Along each side of a wheelchair's seat runs a member that joins the front post, the seat's cross rails and the tube behind the rider's back. Yearly need: four.

Measured rearward from the seat's front edge:
- a vertical post, 25.4 mm round, has its axis at -303; a second rail, 343 mm lower, also ties it to the frame;
- 25 mm square cross rails butt against the inner side at 12.5, 116, 219.5 and 323; the first and last rest on the frame;
- a 25.4 mm tube stands on top at 323;
- the seat, a thin flat sheet, lies on top and comes off from above, with M4 screws at 55 and 250. Nothing may stand proud under it.

Loads: the seat's 980 N may fall wholly on the two middle cross rails, 245 N from each into this member. The post pushes up with 190 N, three times that over a cable cover. The chair is wiped with disinfectant.

Two cases size this member. The middle cross rails load it at the thirds of a 310 mm span: 245 × 103.5 mm gives 25 N m. The front post is harder. If this member alone held it, 570 N on a lever of 315.5 mm, to the first cross rail's axis, would give 180 N m.

A 25 × 25 × 1.5 mm tube of 304 stainless with rounded corners has a section modulus of about 970 mm³. It sees 26 MPa in the first case. In the second it sees 185 MPa at the cross rail and about 190 at the first screw hole, still below its 205 MPa. The seat's load bends it the same way and can act at once: it adds 10 N m at that hole, which would then see 205 MPa and have nothing left. But the lower rail holds the post too, and if that takes only a tenth of the push, the hole sees 186 MPa. The flat sides suit both the cross rails and the seat.

The tube is sawn to 631.5 mm and notched in front to the post's 25.4 mm diameter. The saw cut lies 7 mm from the post's axis, so the notch ends in blunt lips that don't burn away in welding.

A 1.5 mm wall holds too little M4 thread, so blind rivet nuts go into 6 mm holes. These are countersunk to 7 mm so that the heads lie flush under the seat.

CAD program (CadQuery, mm):

```python
"""Seat side rail."""

import cadquery as cq

TUBE_D = 25.4
WALL = 1.5
SQ, SQ_R = 25, 3
POST_Y = -303
REAR_Y = 323  # axis of the last cross rail and of the tube behind the rider's back
DEPTH = REAR_Y + SQ / 2
COPE = 7  # a coped tube is sawn this far from its mate's axis
COPED_RAIL_END = POST_Y + COPE
NUT_HOLE = 6
NUT_HEAD = 7
SEAT_SCREW_Y = (55, 250)


def square_bar(size, radius):
    return (
        cq.Workplane("YZ", origin=(start, 0, 0))
        .rect(size, size)
        .extrude(end - start)
        .edges("|X")
        .fillet(radius)
    )


start = COPED_RAIL_END
end = DEPTH
nuts = SEAT_SCREW_Y

tube = square_bar(SQ, SQ_R).cut(square_bar(SQ - 2 * WALL, SQ_R - WALL))
tube = (
    tube.faces(">Z")
    .workplane(origin=(0, 0, 0))
    .pushPoints([(x, 0) for x in nuts])
    .cskHole(NUT_HOLE, NUT_HEAD, 90, depth=SQ / 2)
)
cope = cq.Workplane("XY", origin=(POST_Y, 0, 0)).circle(TUBE_D / 2).extrude(SQ, both=True)

result = tube.cut(cope)
```
